- Needed: 60 a year, to house a modem and a 512 Hz locating sonde on a crawler's deck. The sonde's field must get out.
- Datum: middle of the cover on the deck.
- Modem: 20 wide at x 10, 92 long over its feet, 36 high.
- Sonde: at x -10.5, 18 across, 23 high; feet from y -50 to 16. Cables come up through the deck at (-10.5, 27), and enter the modem's side 26 up and the sonde's front end 14 up.
- Deck: flat aluminium, with M3 screws coming up by 5.5 at x ±24.5, y -44, 0, 44.
- Gasket: 2 mm soft rubber, open over 57.6 x 110.6 with corners of 10.3; it is to be squeezed to 1.6.
- An M3 bleed screw with a sealing washer goes in the top at (-5.5, 46).
- It scrapes along pipe walls and lies under up to 3 m of sewage.

A metal lid would weaken the sonde's field, so this one is plastic. At 60 a year a mould does not pay; I mill it from a block of black acetal, which bears scraping.

The room is 41 x 106 mm and 44 mm high, which leaves 0.5 mm beside the modem and 8 mm over it. The cables have the space in front of the sonde. Outside it measures 67 x 120 x 51 mm. Flat facets, 10 mm on top and 8 mm at the corners, let it glance off a wall. Under the facets the wall is thinnest at the ends, 2.8 mm, where they pass the room's upper edge.

A lip of 57 x 110 mm stands 1.6 mm below the gasket's face and seats on the deck. However hard the screws are turned, the gasket is squeezed by 0.4 mm. The six inserts sit in that lip, where it is 8 mm wide, inside the seal, so their holes cannot leak.

CAD program (build123d, mm):

```python
"""Cover."""

from build123d import *

SIDES = (-1, 1)
Z = (0, 0, 1)
DOWN = (0, 0, -1)
CORNER = 8.5  # deep milled pockets
GASKET_GAP = 1.6
COVER_W = 67
COVER_L = 120
COVER_H = 51
COVER_FACET, COVER_CORNER, COVER_WALL = 10, 8, 7
COVER_ROOM, COVER_LIP, COVER_LIP_R = (41, COVER_L - 2 * COVER_WALL), (57, 110), 10  # the lip seats on the deck, with the gasket unbroken round it
COVER_SCREWS, INSERT_D, INSERT_L = [(s * (COVER_ROOM[0] + COVER_LIP[0]) / 4, y) for s in SIDES for y in (-44, 0, 44)], 4, 6
BLEED_AT = (-5.5, 46)


def facing(point, z, x=None):
    return Plane(origin=point, z_dir=z, x_dir=x).location


def spots(points, out):
    """Places for holes in a face that looks along out."""
    return Locations(*[facing(p, out) for p in points])


def drilled(d, depth):
    Cylinder(d / 2, depth, align=(Align.CENTER, Align.CENTER, Align.MAX), mode=Mode.SUBTRACT)


def panel(box, radius, grow=0):
    """A rounded rectangle (u0, v0, u1, v1)."""
    u0, v0, u1, v1 = box
    with BuildSketch(mode=Mode.PRIVATE) as face:
        with Locations(((u0 + u1) / 2, (v0 + v1) / 2)):
            RectangleRounded(u1 - u0 + 2 * grow, v1 - v0 + 2 * grow, radius + grow)
    return face.sketch


def centred(width, height):
    return -width / 2, -height / 2, width / 2, height / 2


with BuildPart() as cover:
    Box(COVER_W, COVER_L, COVER_H, align=(Align.CENTER, Align.CENTER, Align.MIN))
    chamfer(cover.edges().group_by(Axis.Z)[-1], COVER_FACET)
    with BuildSketch() as plan:
        Rectangle(COVER_W, COVER_L)
        chamfer(plan.vertices(), COVER_CORNER)
    extrude(amount=COVER_H, mode=Mode.INTERSECT)
    with BuildSketch():
        Rectangle(COVER_W, COVER_L)
        RectangleRounded(*COVER_LIP, COVER_LIP_R, mode=Mode.SUBTRACT)
    extrude(amount=GASKET_GAP, mode=Mode.SUBTRACT)
    extrude(panel(centred(*COVER_ROOM), CORNER), COVER_H - COVER_WALL, mode=Mode.SUBTRACT)
    with spots([(x, y, 0) for x, y in COVER_SCREWS], DOWN):
        drilled(INSERT_D, INSERT_L + 1.5)
    with spots([(*BLEED_AT, COVER_H)], Z):
        drilled(3, COVER_WALL)

result = cover.part
```
